In a spin coater, a heavy drive plate stands above the base. This part supports its right-hand end and leads the load out toward two feet. Belt and liquid trap must come out through it for service. y runs front to back from the machine's middle, z up from the base.

- Drive plate: underside at z = 69, from y = -115 to 85, 20 mm thick.
- Feet: at y = ±268, under the 4 mm steel base.
- Trap: 138 mm wide, centred on y = -15, its highest point at z = 49 as it slides out.
- Belt tensioner: an M4 screw at y = -15, z = 65 bears on the outer face and pulls the motor outward with up to 226 N.
- Room across: 18 mm, between the motor's carrier and a cabinet flange.
- The spindle excites the frame at 100 Hz.
- Dry space, 18 to 30 °C.
- 60 a year.

A bar on edge gives the most stiffness in a narrow space. This one is 12 mm thick, 69 mm high and 556 mm long, so it reaches past both feet. It is milled from 6061 flat bar and anodised.

The arch is 156 mm wide and 55 mm high. The trap passes with 9 mm on each side and 6 mm above. Its upper corners have a 10 mm radius.

A 14 mm beam remains over the arch, and the tensioning screw passes through it. Even if only its ends held it, 226 N in the middle would give 226 × 156 / 4 = 8,800 N mm. On the 228 mm³ left beside the 4.5 mm hole that is 39 MPa, far below what 6061-T6 bears.

Two M6 screws from the drive plate enter 10 mm outside the arch, where the bar has its full height. Four more come up through the base, the outer two 18 mm from the feet's centres along the bar.

The part in OpenSCAD (millimetres):

```openscad
// Arched sill.

$fn = 96;

FOOT_H = 15;
FOOT_NUT_H = 4;
BASE_T = 4;
BASE_Z = FOOT_H + FOOT_NUT_H;
FLOOR_Z = BASE_Z + BASE_T;
CY = -15;
PLATE_Z = 92;
FRAME_T = 12;
FRAME_H = PLATE_Z - FLOOR_Z;
FRAME_THREAD_L = 18;
SILL_L = 556;
SILL_SCREW_YS = [-250, -135, 135, 250];
SILL_TOP_SCREWS = 176;
SILL_ARCH_W = 156;  // trap and belt slide out through the right sill
SILL_ARCH_H = 55;
ARCH_R = 10;
MOTOR_PLATE_T = 8;
M6 = 6;
M6_PITCH = 1;
M6_TAP_DRILL = 5;
M4_CLEAR = 4.5;
DRILL_POINT = 140;
JACK_SCREW_Z = PLATE_Z - MOTOR_PLATE_T / 2 - FLOOR_Z;
eps = 0.01;

function point_of(drill) = drill / 2 / tan(DRILL_POINT / 2);

// Blind threads, drilled three pitches deeper than they are tapped.
module tapped(d, drill, pitch, depth) {
    floor_z = depth + 3 * pitch;
    rotate_extrude()
        polygon([
            [0, eps],
            [d / 2, eps],
            [d / 2, -depth],
            [drill / 2, -depth],
            [drill / 2, -floor_z],
            [0, -floor_z - point_of(drill)]
        ]);
}

module frame_thread() {
    tapped(M6, M6_TAP_DRILL, M6_PITCH, FRAME_THREAD_L);
}

module make_sill() {
    difference() {
        translate([-FRAME_T / 2, -SILL_L / 2, 0])
            cube([FRAME_T, SILL_L, FRAME_H]);
        for (side = [-1, 1])
            translate([0, CY + side * SILL_TOP_SCREWS / 2, FRAME_H])
                frame_thread();
        for (y = SILL_SCREW_YS)
            translate([0, y, 0])
                rotate([180, 0, 0])
                    frame_thread();
    }
}

module arch() {
    translate([0, CY, 0])
        rotate([90, 0, 90])
            linear_extrude(height = 2 * FRAME_T, center = true)
                offset(r = ARCH_R)
                    square([SILL_ARCH_W - 2 * ARCH_R, 2 * (SILL_ARCH_H - ARCH_R)], center = true);
}

difference() {
    make_sill();
    arch();
    translate([0, CY, JACK_SCREW_Z])
        rotate([0, 90, 0])
            cylinder(h = FRAME_T + 2 * eps, d = M4_CLEAR, center = true);
}
```
